This is the housing of a small air-driven gripper with three fingers, 120 degrees apart. Depths run from its mounting shoulder, radii from its axis.

- Bracket: 5 mm plate with a 10.5 mm hole, clamped between two M10 × 1 nuts, each 3.5 mm thick.
- Air: M5 fitting with a 6 mm stud, on the axis; 7 bar at most.
- Pistons: 12 mm bore, radial, at depth 9.3. Their backs rest at radius 3.8; at full stroke the seal reaches 11.3.
- Fingers: 7.8 mm wide, on 3 m6 × 20 dowels fixed in the housing at radius 10.7, depth 25. Their closing stop lands flat at radius 7.9, depth 30.4 to 33.8. Their tails pass at radius 12.5 when open. Their heels cross the housing's end at depth 35.6.
- Springs: 4.8 mm across, radial, at depth 30.25, seated at radius 2.1.
- 1,000 a year.

One piece carries the thread, cylinders and pivots, so there are no joints between them to seal or align. It is turned from 6061-T6 bar, then milled, bored and reamed by indexing, and anodised.

The bore floors at radius 3.8 leave 0.6 mm between neighbouring cylinders; at 3.46 they would meet. The finger slots are 8.2 mm wide, for 0.2 mm of play a side. Their floor lies at 7.9, where the fingers stop, but rises to 12.3 beside each cylinder, under the tail. That keeps a 1.2 mm wall and a whole bore up to 11.8, half a millimetre past the seal. A 30-degree lead-in at mouth and sill lets the seal's lip enter uncut.

The pin holes are reamed to 2.985 mm for a press fit. On one side a 3.2 mm pilot holds the dowel upright for pressing. The nose ends at depth 35, 0.6 mm short of the closed heels. A 3 mm passage and three 2.5 mm feeds bring the air.

The part in build123d (millimetres):

```python
"""Body. Shoulder at z = 0, shank up, first finger toward +x."""

import math
from build123d import *

BODY_D = 30
BODY_L = 35
SHOULDER_CHAMFER, NOSE_CHAMFER = 0.5, 0.8
JAWS = 3
SHANK_D = 10  # M10 x 1 mounting thread, ISO 261
SHANK_L = 14.6
SHANK_CHAMFER = 0.7
RELIEF_D, RELIEF_W, RELIEF_FLANK = 8.6, 0.9, 0.4  # short thread relief; its flank leans as the thread's does, so the nut runs out freely
PORT_D, PORT_PITCH = 5, 0.8  # M5 air port, ISO 261
PORT_THREAD_L, PORT_DRILL_L = 7, 9.5
PASSAGE_D = 3  # air passage down the shank
FEED_D = 2.5  # from the passage into each cylinder
BORE_D = 12
BORE_DEPTH = 9.3
BORE_FLOOR_R = 3.8  # the piston's inner stop
SEAL_LEAD, SEAL_LEAD_ANGLE = 0.5, 30
SLOT_W = 8.2
SLOT_FLOOR_R = 7.9
SILL_R = 12.3  # the slot's floor rises beside the cylinder: at full stroke 0.5 of whole bore still lies ahead of the seal's heel
SILL_DEPTH, SILL_CORNER = 16.5, 3
PIVOT_R = 10.7
PIVOT_DEPTH = 25
PIN_HOLE_D = 2.985  # H7; once anodised, 0.02 to 0.035 tight on the ISO 8734 dowel
PIN_PILOT_D, PIN_PILOT_Y = 3.2, 7.4  # stands the dowel upright, and ends in a cone that leads it in
POCKET_D = 5.6  # spring pockets in body and finger
POCKET_FLOOR_R = 2.1
DRILL_POINT = 118
SWING = 16  # from open until the toothed faces are parallel
LEAN = SWING / 2
SPRING_ARM = 5.3
SIN, COS, TAN = (f(math.radians(LEAN)) for f in (math.sin, math.cos, math.tan))
SEAL_LEAD_W = SEAL_LEAD * math.tan(math.radians(SEAL_LEAD_ANGLE))
PASSAGE_DEPTH = BORE_DEPTH + PASSAGE_D / 2
POCKET_DEPTH = PIVOT_DEPTH + SPRING_ARM * COS
UP = (Align.CENTER, Align.CENTER, Align.MIN)


def drill_tip(d):
    return d / 2 / math.tan(math.radians(DRILL_POINT / 2))


with BuildPart() as body:
    with BuildSketch(Plane.XZ):
        with BuildLine():
            Polyline(
                (0, -BODY_L),
                (BODY_D / 2 - NOSE_CHAMFER, -BODY_L),
                (BODY_D / 2, NOSE_CHAMFER - BODY_L),
                (BODY_D / 2, -SHOULDER_CHAMFER),
                (BODY_D / 2 - SHOULDER_CHAMFER, 0),
                (RELIEF_D / 2, 0),
                (RELIEF_D / 2, RELIEF_W),
                (SHANK_D / 2, RELIEF_W + RELIEF_FLANK),
                (SHANK_D / 2, SHANK_L - SHANK_CHAMFER),
                (SHANK_D / 2 - SHANK_CHAMFER, SHANK_L),
                (PORT_D / 2, SHANK_L),
                (PORT_D / 2, SHANK_L - PORT_THREAD_L),
                ((PORT_D - PORT_PITCH) / 2, SHANK_L - PORT_THREAD_L),
                ((PORT_D - PORT_PITCH) / 2, SHANK_L - PORT_DRILL_L),
                (PASSAGE_D / 2, SHANK_L - PORT_DRILL_L - drill_tip(PORT_D - PORT_PITCH - PASSAGE_D)),
                (PASSAGE_D / 2, -PASSAGE_DEPTH),
                (0, -PASSAGE_DEPTH - drill_tip(PASSAGE_D)),
                close=True,
            )
        make_face()
    revolve(axis=Axis.Z)
    for k in range(JAWS):
        outward = Plane.YZ.rotated((0, 0, k * 360 / JAWS))
        across = Plane.XZ.rotated((0, 0, k * 360 / JAWS))
        # cylinder, the lead-in at its mouth, and its air feed
        with BuildSketch(outward.offset(BORE_FLOOR_R)):
            with Locations((0, -BORE_DEPTH)):
                Circle(BORE_D / 2)
        extrude(amount=BODY_D / 2, mode=Mode.SUBTRACT)
        mouth = body.edges(Select.LAST).filter_by(GeomType.BSPLINE)
        chamfer(mouth, SEAL_LEAD_W, SEAL_LEAD, reference=body.faces().sort_by(SortBy.AREA)[-1])
        with BuildSketch(outward):
            with Locations((0, -BORE_DEPTH)):
                Circle(FEED_D / 2)
        extrude(amount=BORE_FLOOR_R, mode=Mode.SUBTRACT)
        # finger slot: shallow over the sill, deep from there to the nose
        with BuildSketch(outward.offset(SILL_R)):
            with Locations((0, -BORE_DEPTH)):
                Rectangle(SLOT_W, BODY_L, align=(Align.CENTER, Align.MAX))
        extrude(amount=BODY_D / 2, mode=Mode.SUBTRACT)
        with BuildSketch(outward.offset(SLOT_FLOOR_R)):
            with Locations((0, -SILL_DEPTH)):
                RectangleRounded(SLOT_W, BODY_L, SILL_CORNER, align=(Align.CENTER, Align.MAX))
        extrude(amount=BODY_D / 2, mode=Mode.SUBTRACT)
        # lead-in at the sill, from wall to wall
        with BuildPart(mode=Mode.SUBTRACT):
            with Locations(outward.offset(SILL_R - SEAL_LEAD) * Pos(0, -BORE_DEPTH)):
                Cone(BORE_D / 2, BORE_D / 2 + SEAL_LEAD_W, SEAL_LEAD, align=UP)
                Box(SLOT_W, BORE_D, SEAL_LEAD, align=(Align.CENTER, Align.MAX, Align.MIN), mode=Mode.INTERSECT)
        # spring pocket
        with BuildSketch(outward.offset(POCKET_FLOOR_R)):
            with Locations((0, -POCKET_DEPTH)):
                Circle(POCKET_D / 2)
        extrude(amount=BODY_D / 2, mode=Mode.SUBTRACT)
        # pin hole through both cheeks, and its pilot
        with BuildSketch(across):
            with Locations((PIVOT_R, -PIVOT_DEPTH)):
                Circle(PIN_HOLE_D / 2)
        extrude(amount=BODY_D / 2, both=True, mode=Mode.SUBTRACT)
        with Locations(across.offset(PIN_PILOT_Y) * Pos(PIVOT_R, -PIVOT_DEPTH)):
            Cylinder(PIN_PILOT_D / 2, BODY_D / 2, align=UP, mode=Mode.SUBTRACT)
            Cone(0, PIN_PILOT_D / 2, drill_tip(PIN_PILOT_D), align=(Align.CENTER, Align.CENTER, Align.MAX), mode=Mode.SUBTRACT)

result = body.part
```
